A lifting frame hangs on four ropes under two fixed beams and swings a little. When it is fully raised, two of these pins must centre it and keep it still. When it is lowered, it must come free by itself.

Each pin is fixed under a beam, pointing down. Datum is the beam's underside. The raised frame's top face stops 30 below it. That face is the 4 mm wall of a tube, with a 27 mm hole on the pin's axis and 96 of free depth below the top face.

The frame can arrive up to 8 off centre. Loaded, it pushes sideways with up to 600 N, anywhere along the pin. A play of 1 each side is fine once it is up. We need 80 a year.

The pin has to catch a hole that arrives 8 off centre, then hold it to about 1. A 25 round bar in the 27 hole gives that 1 each side. An 8 x 45° point leaves a tip of 9, which still finds the hole when it is (27 - 9) / 2 = 9 off.

The length is 80. The raised frame stops 30 below the beam, so 50 enters the hole: 8 of point and 42 of full diameter. The tip stays well short of the 96 available.

At worst the 600 N acts at the tip: 600 x 80 / 1,534 = 31 MPa at the weld. S235 is enough.

The bar is sawn, its point is turned, and it is welded under the beam and painted. A straight pin and a vertical lift let the frame leave without a latch.

CAD program (OpenSCAD, mm):

```openscad
// Dock pin. It is drawn about its middle with its point up, and fitted point down: the end at Z = -40 is welded to the beam's underside.

$fn = 96;

DOCK_PIN = [25, 80];  // diameter, length; the raised frame is centred and stilled on two of them
DOCK_POINT = 8;

module post(d, length, point) {
    r = d / 2;
    top = length / 2;
    rotate_extrude()
        polygon([
            [0, -top],
            [r, -top],
            [r, top - point],
            [r - point, top],
            [0, top]
        ]);
}

post(DOCK_PIN[0], DOCK_PIN[1], DOCK_POINT);
```
